Design the front half of a pneumatic vane actuator's pressure chamber. Distances run rearward from its front mounting face.

- Chamber: 35.6 mm bore, floor at 4.2 mm with an R2 corner; neck of 16.2 mm from the floor to 1.0 mm.
- Bearing, 14 mm across and 4 wide, from 0 to −4 mm, fitted from the chamber. It carries up to 400 N.
- Pilot for the machine: 16 h9, 5 mm high, round the 8 mm shaft.
- Rear half: 46 mm centring recess, with its sealing face at 19.5 mm, closed by a film of anaerobic flange sealant. Its port pad, 23 mm wide and 25.1 from the axis, meets this part.
- On a 43 mm circle: three M5 screws from the rear, one of them opposite the port pad, whose thread also takes a flange screw from the front; between them, three M5 mounting threads 10 mm deep from the front.
- A fixed barrier's 6.4 mm pin enters the floor by 2.2 mm, 12.3 mm from the axis toward the port pad, and pushes sideways with 170 N.
- Air at up to 1.0 MPa; 20,000 a year.

The chamber must be round and tight, while the outside only has to clear its neighbours. I die-cast the part in A380 and turn it from both ends; the outer skin keeps 0.7° of draft.

A spigot of 45.96 mm centres the rear half, and its end face is the sealing land. Air at 1.0 MPa parts the halves with up to 995 N, or 332 N a screw. The screw holes are opened to 5.2 mm through the spigot, so that the threads start below the land and raise no burr on it. About 1 mm of land remains between these holes and the bore.

The pilot doubles as the bearing housing. A 14 mm bearing leaves 1 mm of wall there, and a 1 mm shoulder holds it at the front. The pin's pocket is 6.5 mm wide and 2.4 deep, so the pin never bottoms, and 1.8 mm of floor remains under it. A short run of the port pad carries on across the joint.

The model, in CadQuery:

```python
"""Front body."""

from math import cos, radians, sin, tan
import cadquery as cq

BODY_D, BODY_L, JOINT_Z = 50, 40, 18
SKIN_DRAFT = 0.7
EDGE_R, SEAM, LEAD_IN = 0.6, 0.25, 0.3
BOSS_D = 16
BOSS_PLAY = 0.02
FRONT_BOSS_H = 5
BOLT_CIRCLE = 43
SCREW_ANGLE, LUG_ANGLE = 90, 30  # the first of three body screws, and of three mounting holes
M5 = 5
M5_CORE = 4.2
M5_CLOSE = 5.2
FRONT_THREAD_L = 10
PAD_W, PAD_Y, PAD_Z, PAD_FLANK = 23, 25.1, 13.5, 15
BORE_D, BORE_L, BORE_CORNER_R = 35.6, 27.6, 2
NECK_D, NECK_L = 16.2, 3.2
MOUTH_L, MOUTH_ANGLE = 0.3, 10  # the seals' round corners lead them in; this is far shallower than their squeeze, so that they fill it
SPIGOT_D, SPIGOT_L, SPIGOT_PLAY, RIM_GAP = 46, 1.5, 0.04, 0.1  # the rims stand apart, so that the screws close the land round the bore
LAND_Z = JOINT_Z + SPIGOT_L
FLOOR = BORE_L / 2  # this and the next are measured either way from the joint
NECK_END = FLOOR + NECK_L
BEARING_D = {-1: 14, 1: 16}  # MR148ZZ, and the open 688A (ISO 618/8), with static ratings of 386 and 710 N
BEARING_FACE = {-1: JOINT_Z, 1: NECK_END}  # from the joint
BEARING_W = 4
BEARING_PRESS = 0.01  # a light press; the shaft's shoulder keeps the bearing in
RELIEF_D, RELIEF_L, EXIT_D = 11.5, 0.3, 9
PIN_D = 6.5
PIN_R = 12.3
PIN_POCKET_DEPTH = 2.4


def lean(length, angle):
    """How far a face with this draft leans over this length."""
    return length * tan(radians(angle))


def polar(r, angle):
    return r * cos(radians(angle)), r * sin(radians(angle))


def bolt_holes(first, count=3):
    return [polar(BOLT_CIRCLE / 2, first + 360 / count * k) for k in range(count)]


def body_r(z):
    return BODY_D / 2 - lean(abs(z - JOINT_Z), SKIN_DRAFT)


def level(z):
    return cq.Workplane("XY", origin=(0, 0, z))


def round_outer_edge(part, z, radius):
    """Round the widest circular edge at this height."""
    at_height = cq.selectors.BoxSelector((-BODY_D, -BODY_D, z - 0.1), (BODY_D, BODY_D, z + 0.1))
    return part.edges("%CIRCLE").edges(at_height).edges(cq.selectors.RadiusNthSelector(-1)).fillet(radius)


def rim_z(side):
    return JOINT_Z + side * RIM_GAP / 2


def port_pad(start, end, face_y):
    """The port pad as cast, with sloping flanks, drafted away from the joint."""
    flank = [(PAD_W / 2 + lean(PAD_Y - y, PAD_FLANK), -y) for y in (face_y, BORE_D / 2 + 2)]
    pad = level(start).polyline([*flank, *[(-x, y) for x, y in flank[::-1]]]).close().extrude(end - start, taper=SKIN_DRAFT)
    return pad.cut(level(0).circle((SPIGOT_D + BODY_D) / 4).extrude(BODY_L, both=True))


def seam_edge(side):
    """The broken edge of a half at the joint line, as (r, z)."""
    z = rim_z(side) + side * SEAM
    return [(body_r(z), z), (BODY_D / 2 - SEAM, rim_z(side))]


def chamber(side):
    """Mouth, bore, floor, neck and bearing seat of a half, as (r, z); side is -1 in front and 1 behind."""
    land, seat_r, seat = side * SPIGOT_L, (BEARING_D[side] - BEARING_PRESS) / 2, BEARING_FACE[side] + BEARING_W
    ledge = [(seat_r + lean(LEAD_IN, 30), NECK_END)] if side < 0 else []
    steps = [(BORE_D / 2 + lean(MOUTH_L, MOUTH_ANGLE), land), (BORE_D / 2, land + MOUTH_L), (BORE_D / 2, FLOOR),
             (NECK_D / 2 + lean(LEAD_IN, MOUTH_ANGLE), FLOOR), (NECK_D / 2, FLOOR + LEAD_IN), (NECK_D / 2, NECK_END), *ledge,
             (seat_r, NECK_END + LEAD_IN), (seat_r, seat), (RELIEF_D / 2, seat), (RELIEF_D / 2, seat + RELIEF_L), (EXIT_D / 2, seat + RELIEF_L)]
    return [(r, JOINT_Z + side * depth) for r, depth in steps]


def end_face(z, boss_h):
    """Pilot boss and end face of a half, as (r, z); boss_h is negative in front."""
    r, top = (BOSS_D - BOSS_PLAY) / 2, z + boss_h
    return [(EXIT_D / 2, top), (r - LEAD_IN, top), (r, top - LEAD_IN * boss_h / abs(boss_h)), (r, z), (body_r(z), z)]


def spigot():
    """The front half's centring spigot, whose face is the sealing land, as (r, z)."""
    r = (SPIGOT_D - SPIGOT_PLAY) / 2
    return [(r, rim_z(-1)), (r, LAND_Z - LEAD_IN), (r - LEAD_IN, LAND_Z)]


pad = port_pad(rim_z(-1), PAD_Z, PAD_Y).faces(">Z").edges("%LINE").chamfer(SEAM)

body = (
    cq.Workplane("XZ")
    .polyline([*end_face(0, -FRONT_BOSS_H), *seam_edge(-1), *spigot(), *chamber(-1)])
    .close()
    .revolve(360, (0, 0), (0, 1))
)
body = round_outer_edge(body, 0, EDGE_R)
body = round_outer_edge(body, JOINT_Z - FLOOR, BORE_CORNER_R)
body = body.union(pad)

# The body screws' threads begin below the spigot, so that they raise no burr on the land.
screws = bolt_holes(SCREW_ANGLE)
body = body.cut(level(0).pushPoints(screws).circle(M5 / 2).extrude(BODY_L, both=True))
body = body.cut(level(rim_z(-1)).pushPoints(screws).circle(M5_CLOSE / 2).extrude(2 * SPIGOT_L))

lugs = bolt_holes(LUG_ANGLE)
body = body.cut(level(0).pushPoints(lugs).circle(M5_CORE / 2).extrude(BODY_L, both=True))
body = body.cut(level(0).pushPoints(lugs).circle(M5 / 2).extrude(FRONT_THREAD_L))

body = body.cut(level(JOINT_Z - FLOOR).center(0, -PIN_R).circle(PIN_D / 2).extrude(PIN_POCKET_DEPTH, both=True))

result = body
```
